One on each side of a robot's upper arm, these parts keep fingers and dirt away from a belt drive on one side and cable plugs on the other; 80 are needed a year, all alike. The arm's flat side is 100 mm wide, ends in a 54 mm radius round the elbow axis and starts 183 mm below that axis. It has M3 threads at (±46.5, −119) and (±50.3, 5) from the axis. Over this side stand a 93 mm reducer flange round the axis, 2 mm high, and two 42 mm pulleys, on the axis and 145.5 mm below it, whose shafts end up to 18.5 mm out. The cover comes off for service, and the cell is indoors and clean.

With 80 a year, a mould would cost more than the parts, so the cover is printed in ABS, tumbled, filled and painted to hide the layers.

It is a shallow shell that follows the arm's outline, 22 mm high with 2.4 mm walls. That leaves 19.6 mm inside, 1.1 mm more than the shafts need. The sides lean inward in steps towards the top, and the elbow end is bevelled.

The reducer's flange nearly fills the rounded end, and the lands of the upper two screws would run about 1 mm into it. So a circle 94.5 mm across and 2.6 mm deep is cleared from these lands; the rim's wall stands outside it.

Each screw sits on a 6 mm land in a notch that is open to the outside. The driver goes straight in, and the short M3 screw doesn't have to pass through the full height. The lower two notches are longer, with a wall behind them that keeps the inside closed.

CAD program (FreeCAD, mm):

```python
"""Arm cover. X runs up the arm, with the elbow axis at x = 245, y = 0; Z points outward from the arm's flat side, which is at z = 0."""

import math
import FreeCAD as App
import Part
from FreeCAD import Vector

CLEAR = {3: 3.4}
SINK = {3: 6.2}
UPPER_ARM = 245
J3_FLANGE = 93
COVER_WALL = 2.4
COVER_LUG = 6
FORK_START = 62
FORK_HALF = 50
FORK_R = 54
ARM_SCREWS = [(126, 46.5), (126, -46.5), (250, 50.3), (250, -50.3)]
ARM_COVER, ARM_RECESS = [(0, 0), (12, 2), (20, 5.5), (22, 8)], 26


def rounded(corner, before, after, radius):
    """The arc that rounds a corner between its two neighbouring points."""
    u = (before - corner).normalize()
    v = (after - corner).normalize()
    half_angle = u.getAngle(v) / 2
    reach = radius / math.tan(half_angle)
    middle = (u + v).normalize() * (radius / math.sin(half_angle) - radius)
    return Part.Arc(corner + u * reach, corner + middle, corner + v * reach)


def fork_outline(inset, z):
    """A half circle round the elbow, closed by the rounded corners of the tail."""
    half, start, r = FORK_HALF - inset, FORK_START + inset, FORK_R - inset
    a, b = Vector(UPPER_ARM, -r, z), Vector(UPPER_ARM, r, z)
    left, right = Vector(start + 0.5, half, z), Vector(start + 0.5, -half, z)
    tail = Vector(start - 0.5, 0, z)
    arc1 = rounded(left, b, tail, 30 - inset)
    arc2 = rounded(right, tail, a, 30 - inset)
    edge1, edge2 = arc1.toShape(), arc2.toShape()
    start1, end1 = left + (b - left).normalize() * 0, None
    start1, end1 = edge1.valueAt(edge1.FirstParameter), edge1.valueAt(edge1.LastParameter)
    start2, end2 = edge2.valueAt(edge2.FirstParameter), edge2.valueAt(edge2.LastParameter)
    if start1.distanceToPoint(b) > end1.distanceToPoint(b):
        start1, end1 = end1, start1
    if start2.distanceToPoint(tail) > end2.distanceToPoint(tail):
        start2, end2 = end2, start2
    return Part.Wire([
        Part.Arc(a, Vector(UPPER_ARM + r, 0, z), b).toShape(),
        Part.LineSegment(b, start1).toShape(),
        edge1,
        Part.LineSegment(end1, tail).toShape(),
        Part.LineSegment(tail, start2).toShape(),
        edge2,
        Part.LineSegment(end2, a).toShape(),
    ])


def blend(steps):
    return Part.makeLoft([fork_outline(inset, z) for z, inset in steps], True, True)


def centred(width, height, radius, at, start, end):
    box = Part.makeBox(width, height, end - start, Vector(at[0] - width / 2, at[1] - height / 2, start))
    upright = [e for e in box.Edges if abs(e.Vertexes[0].Z - e.Vertexes[1].Z) > 1]
    return box.makeFillet(radius, upright)


def across(points):
    """A prism over the full width of the arm from (x, z) points."""
    wire = Part.makePolygon([Vector(x, -FORK_R, z) for x, z in points + points[:1]])
    return Part.Face(wire).extrude(Vector(0, 2 * FORK_R, 0))


def screw_notch(size, x, y, top):
    """A notch for the screw's head that is open to the outside."""
    r = SINK[size] / 2
    inner, outer = y - math.copysign(r, y), y + math.copysign(16, y)
    p, q = Vector(x - r, y, COVER_LUG), Vector(x + r, y, COVER_LUG)
    arc = Part.Arc(p, Vector(x, inner, COVER_LUG), q).toShape()
    sides = Part.makePolygon([q, Vector(x + r, outer, COVER_LUG), Vector(x - r, outer, COVER_LUG), p])
    return Part.Face(Part.Wire([arc] + sides.Edges)).extrude(Vector(0, 0, top - COVER_LUG))


top = ARM_COVER[-1][0]
bevel = [(UPPER_ARM + 26, top), (UPPER_ARM + FORK_R, top - 9), (UPPER_ARM + FORK_R, top)]

# the hollow, less the posts round the screws and the wall behind the bevel
hollow = blend([(min(z, top - COVER_WALL), inset + COVER_WALL) for z, inset in ARM_COVER[:3]])
for x, y in ARM_SCREWS:
    hollow = hollow.cut(Part.makeCylinder((SINK[3] + 4) / 2, top, Vector(x, y, 0)))
hollow = hollow.cut(across([(x, z - 3) for x, z in bevel[:2]] + [bevel[2], bevel[0]]))
for x, y in ARM_SCREWS[:2]:  # a long recess round each lower screw, and the wall behind it
    hollow = hollow.cut(centred(ARM_RECESS + 4, SINK[3] + 4, 2, (x, y), COVER_LUG - COVER_WALL, top))

cover = blend(ARM_COVER).cut(hollow)
cover = cover.cut(across(bevel))
cover = cover.cut(Part.makeCylinder((J3_FLANGE + 1.5) / 2, 2.6, Vector(UPPER_ARM, 0, 0)))
for x, y in ARM_SCREWS[:2]:
    cover = cover.cut(centred(ARM_RECESS, SINK[3] + 8, 1, (x, y + math.copysign(4, y)), COVER_LUG, top))
for x, y in ARM_SCREWS[2:]:
    cover = cover.cut(screw_notch(3, x, y, top))
for x, y in ARM_SCREWS:
    cover = cover.cut(Part.makeCylinder(CLEAR[3] / 2, COVER_LUG, Vector(x, y, 0)))

result = cover.removeSplitter()
Part.show(result)
```
